- Pivot on which the squeeze lever of a dosing syringe swings 19°, thousands of times.
- Datum: the frame's flat face under the lever, z toward the screwdriver.
- Frame: a pocket 10 mm across and 1.2 deep, then an M6 × 0.5 thread down to z −6, where the frame ends.
- Lever: a 10 mm bore from z 0.1 to 4.5, then a recess 18.3 mm across, open at z 6.
- The lever must turn freely when the screw is tight.
- Side load from the lever: about 500 N at a hard squeeze.
- Washed, steamed at 134 °C, handled with bare fingers; removable for service.
- 4,000 a year.

The screw has to clamp in the frame yet leave the lever loose, so it is a shoulder screw. The 9.9 mm shoulder is 5.8 mm long: it seats on the pocket's floor and ends 0.1 mm above the lever's recess, so tightening never pinches the lever.

Sinking the shoulder in the pocket keeps the side load off the thread. The bearing there is about 500/(9.9 × 1.0) = 50 MPa, allowing for the rounded corner. The lever pushes 2.9 mm above the pocket's middle, and the clamped shoulder face resists that tilt. Each squeeze drags the screw in the direction that loosens it, so threadlocker of medium strength, for 150 °C, holds the thread; a screwdriver still undoes it for service.

It is turned in stainless 420 and hardened against wear. A 0.9 mm relief lets the thread finish clear of the shoulder. The 18 mm head is domed for the fingers, with a 1.2 mm slot that stays within the dome. The tip stops 0.1 mm inside the frame.

CAD program (OpenSCAD, mm):

```openscad
// Pivot screw.

$fn = 96;

BOSS_T = 12;
PIVOT_D = 10;
PIVOT_SUNK = 1.2;
PIVOT_THREAD = 6;
RELIEF = 0.9;
PLAY = 0.1;  // of the shoulder in the frame's pocket and the lever's bore, both reamed
PIVOT_HEAD_D = 18;
PIVOT_HEAD_T = 1.5;
PIVOT_DOME = 1.8;
PIVOT_SLOT = [1.2, 1.5];  // width, depth
PIVOT_GRIP = BOSS_T / 2 - PIVOT_HEAD_T + 0.1;

JOURNAL_R = (PIVOT_D - PLAY) / 2;
JOURNAL_FILLET = 0.2;
rim = PIVOT_GRIP + PIVOT_HEAD_T;
DOME_R = (pow(PIVOT_HEAD_D / 2, 2) + pow(PIVOT_DOME, 2)) / (2 * PIVOT_DOME);
DOME_ANGLE = asin(PIVOT_HEAD_D / 2 / DOME_R);
DOME_STEPS = 24;

PIVOT_SHANK = [
    [PIVOT_THREAD / 2 - 0.35, -5.9],
    [PIVOT_THREAD / 2, -5.55],
    [PIVOT_THREAD / 2, -PIVOT_SUNK - RELIEF],
    [PIVOT_THREAD / 2 - 0.35, -PIVOT_SUNK - RELIEF],
    [PIVOT_THREAD / 2 - 0.35, -PIVOT_SUNK],
    for (a = [-90 : 7.5 : 0])
        [JOURNAL_R - JOURNAL_FILLET + JOURNAL_FILLET * cos(a),
         -PIVOT_SUNK + JOURNAL_FILLET + JOURNAL_FILLET * sin(a)],
    [JOURNAL_R, PIVOT_GRIP],
    [PIVOT_HEAD_D / 2, PIVOT_GRIP],
    [PIVOT_HEAD_D / 2, rim]
];

// The domed top, from the rim to the axis.
DOME = [
    for (i = [1 : DOME_STEPS])
        let (a = DOME_ANGLE * (1 - i / DOME_STEPS))
        [DOME_R * sin(a), rim + PIVOT_DOME - DOME_R * (1 - cos(a))]
];

// A profile, closed along the axis and revolved about z.
module turned(profile) {
    rotate_extrude()
        polygon(concat([[0, profile[0][1]]], profile));
}

module screw() {
    difference() {
        turned(concat(PIVOT_SHANK, DOME));
        translate([-PIVOT_SLOT[0] / 2, -PIVOT_HEAD_D / 2, rim + PIVOT_DOME - PIVOT_SLOT[1]])
            cube([PIVOT_SLOT[0], PIVOT_HEAD_D, PIVOT_DOME]);
    }
}

screw();
```
